- Holds the wire ends of a mains connector and ties its contact carrier to the cord.
- Datum: centre of the connector's face, z toward the cord.
- Carrier (PBT, no bond to PVC) ends at z = 26 in a flat cap, which must be held on its seat during moulding. Two lugs run back to z = 37 along the broad sides, with eight windows of 2.8 x 3.5 mm centred at z = 32.
- Crimps 2.8 mm across end near z = 34.5, at about (-3.2, -5.3), (9.8, -5.3) and (-3.3, 5.3). Their cores enter an 8 mm PVC jacket at z = 45.
- A cover later slides over it from the front, as far as z = 37; its bore is 25.5 x 17.5 mm at z = 26.
- Slider arms need the corners beyond x = ±10.9, above y = -0.2, free to z = 28.7.
- A PVC grip is moulded on behind z = 37.
- Cord pull 100 N; 200,000 a year.

The cord's pull has to reach a carrier that PVC won't stick to. I mould PVC round the crimps and through the eight lug windows, so shape holds the carrier while the jacket and the later grip fuse.

From z = 26 to 37 the block is 25.3 x 17.3 mm, a loose fit in the cover. Its corners are cut back for the slider's arms.

That section would be too thick in one lump. A slot 3.2 mm wide and 9.8 mm long runs from side to side between earth and the live pair, leaving halves of about 7 mm. The mould's halves close sideways, and the steel that forms the slot presses the cap onto its seat during the shot.

Behind the cover the block narrows to 14 x 11.5 mm at z = 45, then swells to 17 x 14 mm at z = 51.5, round the jacket. The grip locks behind the swelling.

CAD program (FreeCAD, mm):

```python
"""Connector inner mould."""

import FreeCAD as App
import Part
from FreeCAD import Vector
from math import cos, radians, sin, tan

DRAFT, SOFT_DRAFT = 0.6, 1  # on the hard mouldings, and on the PVC ones
PLAY, SEAT_PLAY, GRIP = 0.2, 0.1, 0.03  # a side: between mouldings that slide, that only fit, and of interference where melt is kept out
PIN_W = 6
PIN_PITCH = 13
EARTH_OFFSET = 8
POLES = [(-PIN_PITCH / 2, -EARTH_OFFSET / 2), (PIN_PITCH / 2, -EARTH_OFFSET / 2), (0, EARTH_OFFSET / 2)]
NOSE = (28, 20, 4)
NOSE_L = 37
BORE = (25, 17, 2.5)
SLIDER_H = 6
ARM_X = 11.1
ARM_END = 25.5
TRAVEL = 3
TRACK_H = SLIDER_H + 2 * PLAY
STRIP_T, LEAF_W, FOLD_GAP, BEND_R, BEND_RELIEF = 0.6, PIN_W, 3.2, 1.2, 0.8
FOLD_BACK, SHANK_END, CRIMP_FROM, BARREL_END, WING, BARREL_CRIMPED = 23.4, 28.3, 31, 34.5, 1.5, 2.8
SHANK = (-4.6, 5)  # the flat shank's two sides, in x from its contact's pole
CROWN_Z, LEAN = 9.7, 2  # the contacts lean 2 degrees about this height, so that their shanks lie flat on the lugs
BARREL_AT = (LEAF_W / 2, BEND_R - FOLD_GAP / 2)
CRIMP_AT = (BARREL_AT[0] + STRIP_T / 2, BARREL_AT[1])
CARRIER_FRONT, CAP_FRONT, CAP_BACK = 7.6, FOLD_BACK + SEAT_PLAY, 26
CAP_Y = EARTH_OFFSET / 2 + FOLD_GAP / 2 + (CAP_FRONT - CROWN_Z) * tan(radians(LEAN))
KEY_W, KEY_WINDOW, KEY_XS, KEY_Z = 19, (2.8, 3.5), (-6.6, -2.2, 2.2, 6.6), 32  # pierced lugs that key the inner mould
SPIGOT = (25.3, 17.3, 2.6)  # the connector's inner mould fills the back of the nose
CONNECTOR_INNER = [(NOSE_L, *SPIGOT), (40.5, 19, 13, 3), (45, 14, 11.5, 3), (51.5, 17, 14, 3), (54, 9, 9, 4)]
CONNECTOR_WEB = (3.2, 9.8)
CONNECTOR_END = 78
CORD_D = 8
CORE_D, CORE_LAY, JACKET_FROM = 2.7, 1.8, 45
CONTACT_SEATS = [
    App.Placement(Vector(x, y, 0), App.Rotation(Vector(0, 0, 1), turn))
    * App.Placement(Vector(0, 0, CROWN_Z), App.Rotation(Vector(1, 0, 0), LEAN))
    * App.Placement(Vector(0, 0, -CROWN_Z), App.Rotation())
    for (x, y), turn in zip(POLES, (0, 0, 180))  # the shanks lie at the rear cap's edges
]
CONNECTOR_CRIMPS = [seat * App.Placement(Vector(*CRIMP_AT, BARREL_END), App.Rotation()) for seat in CONTACT_SEATS]


def polygon(points):
    """A flat face with these corners."""
    corners = [Vector(*point) for point in points]
    return Part.Face(Part.makePolygon(corners + corners[:1]))


def lofted(rows):
    """A body through rows, drafted for a mould that opens along x."""
    half = radians(90 - SOFT_DRAFT) / 2  # of the angle that each corner's arc spans
    sections = []
    for z, w, h, r in rows:
        x, y = w / 2, h / 2
        edge = y - x * tan(radians(SOFT_DRAFT))
        arc_x, arc_y = x - r, edge - r * tan(half)
        a, b, c, d = [
            [Vector(sx * (arc_x + r * cos(t)), sy * (arc_y + r * sin(t)), z) for t in angles]
            for sx, sy, angles in (
                (-1, 1, (2 * half, half, 0)),
                (-1, -1, (0, half, 2 * half)),
                (1, -1, (2 * half, half, 0)),
                (1, 1, (0, half, 2 * half)),
            )
        ]
        top, bottom = Vector(0, y, z), Vector(0, -y, z)
        outline = [
            Part.LineSegment(top, a[0]),
            Part.Arc(*a),
            Part.LineSegment(a[2], b[0]),
            Part.Arc(*b),
            Part.LineSegment(b[2], bottom),
            Part.LineSegment(bottom, c[0]),
            Part.Arc(*c),
            Part.LineSegment(c[2], d[0]),
            Part.Arc(*d),
            Part.LineSegment(d[2], top),
        ]
        sections.append(Part.Wire([part.toShape() for part in outline]))
    return Part.makeLoft(sections, True, True)


def track():
    """The rebate in which one of the slider's arms runs."""
    length = ARM_END + TRAVEL + PLAY - CARRIER_FRONT
    growth = length * tan(radians(DRAFT))
    near, far = ARM_X - PLAY, ARM_X - PLAY + TRACK_H
    return polygon([
        (near - growth, -PLAY, CARRIER_FRONT),
        (far + growth, -PLAY, CARRIER_FRONT),
        (far, -PLAY, CARRIER_FRONT + length),
        (near, -PLAY, CARRIER_FRONT + length),
    ]).extrude(Vector(0, BORE[1], 0))


def lugs():
    """They run back from the wide walls, and the shanks lie on them."""
    y = CAP_Y + STRIP_T - GRIP
    back_y = y + NOSE_L * tan(radians(LEAN))
    between = polygon([
        (-NOSE[0] / 2, -y, CAP_FRONT),
        (-NOSE[0] / 2, y, CAP_FRONT),
        (-NOSE[0] / 2, back_y, CAP_FRONT + NOSE_L),
        (-NOSE[0] / 2, -back_y, CAP_FRONT + NOSE_L),
    ]).extrude(Vector(NOSE[0], 0, 0))
    x = KEY_W / 2
    back_x = x - (NOSE_L - CAP_FRONT) * tan(radians(DRAFT))
    pair = polygon([
        (-x, -NOSE[1] / 2, CAP_FRONT),
        (x, -NOSE[1] / 2, CAP_FRONT),
        (back_x, -NOSE[1] / 2, NOSE_L),
        (-back_x, -NOSE[1] / 2, NOSE_L),
    ]).extrude(Vector(0, NOSE[1], 0)).cut(between)
    for key_x in KEY_XS:
        corner = Vector(key_x - KEY_WINDOW[0] / 2, -NOSE[1] / 2, KEY_Z - KEY_WINDOW[1] / 2)
        pair = pair.cut(Part.makeBox(KEY_WINDOW[0], NOSE[1], KEY_WINDOW[1], corner))
    # the shanks are pressed into these grooves
    groove = Part.makeBox(
        SHANK[1] - SHANK[0] - 2 * GRIP,
        2 * STRIP_T,
        CAP_BACK - FOLD_BACK + 2 * PLAY,
        Vector(SHANK[0] + GRIP, -FOLD_GAP / 2 - STRIP_T, FOLD_BACK - PLAY),
    )
    for seat in CONTACT_SEATS:
        pair = pair.cut(groove.transformed(seat.toMatrix()))
    return pair


def make_contact():
    """A flat shank, and an open barrel with two wings, crimped at its end."""
    side = LEAF_W / 2
    inside, outside = BEND_R, BEND_R + STRIP_T
    barrel_from = CAP_BACK + BEND_RELIEF
    shank_y = -FOLD_GAP / 2 - STRIP_T
    shank = polygon([
        (side, shank_y, FOLD_BACK),
        (side, shank_y, CRIMP_FROM),
        (side - WING, shank_y, CRIMP_FROM),
        (SHANK[0], shank_y, SHANK_END),
        (SHANK[0], shank_y, FOLD_BACK),
    ]).extrude(Vector(0, STRIP_T, 0))
    outline = [
        Part.LineSegment(Vector(-WING, -outside, 0), Vector(0, -outside, 0)),
        Part.Arc(Vector(0, -outside, 0), Vector(outside, 0, 0), Vector(0, outside, 0)),
        Part.LineSegment(Vector(0, outside, 0), Vector(-WING, outside, 0)),
        Part.LineSegment(Vector(-WING, outside, 0), Vector(-WING, inside, 0)),
        Part.LineSegment(Vector(-WING, inside, 0), Vector(0, inside, 0)),
        Part.Arc(Vector(0, inside, 0), Vector(inside, 0, 0), Vector(0, -inside, 0)),
        Part.LineSegment(Vector(0, -inside, 0), Vector(-WING, -inside, 0)),
        Part.LineSegment(Vector(-WING, -inside, 0), Vector(-WING, -outside, 0)),
    ]
    barrel = (
        Part.Face(Part.Wire([part.toShape() for part in outline]))
        .extrude(Vector(0, 0, CRIMP_FROM - barrel_from))
        .translated(Vector(*BARREL_AT, barrel_from))
    )
    # the wings, rolled into the strands, are drawn with them as a cylinder
    crimp = Part.makeCylinder(BARREL_CRIMPED / 2, BARREL_END - CRIMP_FROM, Vector(*CRIMP_AT, CRIMP_FROM))
    return shank.fuse(barrel).fuse(crimp).removeSplitter()


def core(crimp, lay):
    """Line, neutral or earth, from its crimp to the jacket's end."""
    start = crimp.Base
    in_jacket = Vector(CORE_LAY * cos(radians(lay)), CORE_LAY * sin(radians(lay)), JACKET_FROM + 0.5)
    reach = Vector(0, 0, (in_jacket - start).Length / 3)
    path = Part.BezierCurve()
    path.setPoles([start, start + crimp.Rotation.multVec(reach), in_jacket - reach, in_jacket])
    outline = Part.makeCircle(CORE_D / 2)
    outline.Placement = crimp
    return Part.Wire([path.toBSpline().toShape()]).makePipeShell([Part.Wire([outline])], True, False)


def jacket():
    """The straight end of the jacket that lies in a mould."""
    return Part.makeCylinder(CORD_D / 2, CONNECTOR_END, Vector(0, 0, JACKET_FROM))


def web(start, thickness, length):
    """A slot from side to side, which parts the earth's termination from the pair's."""
    x, y = NOSE[0] / 2, thickness / 2
    side_y = y + x * tan(radians(SOFT_DRAFT))
    z = start + length - y  # the round end's axis
    flat = polygon([
        (-x, -side_y, z),
        (0, -y, z),
        (x, -side_y, z),
        (x, side_y, z),
        (0, y, z),
        (-x, side_y, z),
    ]).extrude(Vector(0, 0, start - length - z))
    end = polygon([
        (-x, 0, z),
        (x, 0, z),
        (x, side_y, z),
        (0, y, z),
        (-x, side_y, z),
    ]).revolve(Vector(0, 0, z), Vector(1, 0, 0), 180)
    return flat.fuse(end)


def spigot():
    box = Part.makeBox(
        SPIGOT[0], SPIGOT[1], NOSE_L - CAP_BACK, Vector(-SPIGOT[0] / 2, -SPIGOT[1] / 2, CAP_BACK)
    )
    upright = [edge for edge in box.Edges if abs(edge.tangentAt(edge.FirstParameter).z) > 0.9]
    return box.makeFillet(SPIGOT[2], upright)


def connector_inner_outside():
    rebate = track()
    return (
        spigot()
        .fuse(lofted(CONNECTOR_INNER))
        .cut(web(CAP_BACK, *CONNECTOR_WEB))
        .cut(rebate)
        .cut(rebate.mirror(Vector(0, 0, 0), Vector(1, 0, 0)))
    )


inner = connector_inner_outside().cut(lugs())
contact = make_contact()
for seat in CONTACT_SEATS:
    inner = inner.cut(contact.transformed(seat.toMatrix()))
for crimp, lay in zip(CONNECTOR_CRIMPS, (210, 330, 90)):
    inner = inner.cut(core(crimp, lay))
inner = inner.cut(jacket())

result = inner.removeSplitter()
Part.show(result)
```
